Three power leads and an earth lead pass from a motor's rear bracket into the connector block on top of it. The joint between the two castings must keep out coolant.

- The bracket's pad is flat and milled.
- The block has a recess 35.6 x 23 with 2 mm corners, 0.8 deep, facing the pad.
- Both castings have a lead window 28 x 15.5 with 3 mm corners, centred in the recess.
- Four M3 screws on a 50 x 17.6 rectangle pull the castings together, metal to metal.
- IP67; coolant and oil; up to 100 °C at the bracket.
- 12,000 a year.

Since the castings meet metal to metal, the recess sets the squeeze and the screws can't crush the seal. Sheet 1 mm thick in a 0.8 mm gap is pressed by 20%.

Nitrile rubber stands oil and coolant. A flat ring is cut from sheet on a steel-rule die, which is cheap to make and suits 12,000 a year.

The outline is 35 x 22.4, with 0.3 mm of play a side at the mouth of the recess, so it drops in without folding. The opening matches the 28 x 15.5 lead window. That leaves a land about 3.5 mm wide all round. The squeezed rubber can spread into the play and a little into the window.

The part in build123d (millimetres):

```python
"""Block gasket."""

from build123d import *

WINDOW_W, WINDOW_L = 28, 15.5  # lead window
GASKET_T = 1
GASKET_W = 35
GASKET_L = 22.4


def corners_of(width, length, centre=(0, 0)):
    return [(centre[0] + i * width / 2, centre[1] + j * length / 2) for i, j in ((1, 1), (-1, 1), (-1, -1), (1, -1))]


def outline(points, plane=Plane.XY):
    """A sketch through corners (x, y) or (x, y, radius)."""
    with BuildSketch(plane) as sketch:
        with BuildLine():
            Polyline([p[:2] for p in points], close=True)
        make_face()
        for radius in sorted({p[2] for p in points if len(p) > 2}):
            spots = [Vector(p[:2]) for p in points if p[2:] == (radius,)]
            fillet([v for v in sketch.vertices() if any((Vector(v) - s).length < 1e-4 for s in spots)], radius)
    return sketch.sketch


GASKET_OUTLINE = [(*p, 2) for p in corners_of(GASKET_W, GASKET_L)]
GASKET_WINDOW = [(*p, 3) for p in corners_of(WINDOW_W, WINDOW_L)]

with BuildPart() as gasket:
    extrude(outline(GASKET_OUTLINE), GASKET_T)
    extrude(outline(GASKET_WINDOW), GASKET_T, mode=Mode.SUBTRACT)

result = gasket.part
```
